The thumb must feel when a pipette's measured stroke ends and the extra push for the last drop begins. This part is that first stop, and it yields under a harder push.

Heights are from a web in the body, where the part finally lands.
- Web: hole 7.2 mm. Bore around the part: 13.8 mm at the web, 14.0 mm at 9 mm up, wider above.
- At rest the part is held up against a flat ring, 9.5 to 15 mm in diameter, at 13.0 mm.
- From rest it travels 3.0 mm.
- The button has a 6.8 mm foot, which passes through, and a 9.0 mm stem. The shoulder between them strikes the part at 4.5 mm.
- Spring: 11.5 mm inside, 13.3 mm outside, standing on the web. It needs a length of 11.8 mm at rest and gives 10 N there.
- Thumb load: 35 N. Yearly need: 50,000.

Everything here is coaxial: stem inside, spring outside, a stop at each end. That suggests a thin flanged sleeve, moulded in acetal, which slides well and gives square faces from a simple two-part tool.

The height is 13.0 − 3.0 = 10 mm. The bottom flange, which the button strikes, is 4.5 − 3.0 = 1.5 mm thick with a 7.2 mm hole. At the second stop it lies flat on the web, so the thumb's load passes straight through: 35 N on the shoulder's 23 mm² is 1.5 MPa.

The wall is 0.85 mm, with a 9.3 mm bore around the stem and 11.0 to 11.3 mm outside, which just fits in the spring. A top rim of 13.7 mm, 1.2 mm thick, takes the spring's end. Its lower edge is chamfered to find the narrowing bore, and the mouth of the sleeve is flared to lead in the button.

The model, in CadQuery:

```python
"""Stop sleeve, foot at z = 0, which at rest is 3 mm above the web.

WEB, SPRING_SEAT, STOP_FOOT and STOP_TOP are levels above the handle's mouth.
SPRING_SEAT is the web's upper face, from which the brief's heights are taken.
"""

import cadquery as cq

BLOW_OUT = 3
GUIDE_D = 7.2
WEB = 87
WEB_T = 2
SPRING_BORE = 13.8
STEM_D = 9
SPRING_SEAT = WEB + WEB_T
STOP_FOOT, STOP_FLANGE, STOP_RIM, STOP_TOP = SPRING_SEAT + BLOW_OUT, 1.5, 1.2, 102

# The first stop
h, bore, rim = STOP_TOP - STOP_FOOT, STEM_D / 2 + 0.15, SPRING_BORE / 2 - 0.05
sleeve = (
    cq.Workplane("XZ")
    .polyline([
        (GUIDE_D / 2, 0),
        (bore + 0.85, 0),
        (bore + 1, h - STOP_RIM),
        (rim - 0.2, h - STOP_RIM),
        (rim, h - STOP_RIM + 0.4),
        (rim, h),
        (bore + 0.45, h),
        (bore + 0.15, h - 0.6),
        (bore, STOP_FLANGE),
        (GUIDE_D / 2, STOP_FLANGE),
    ])
    .close()
    .revolve(360, (0, 0, 0), (0, 1, 0))
)

result = sleeve
```
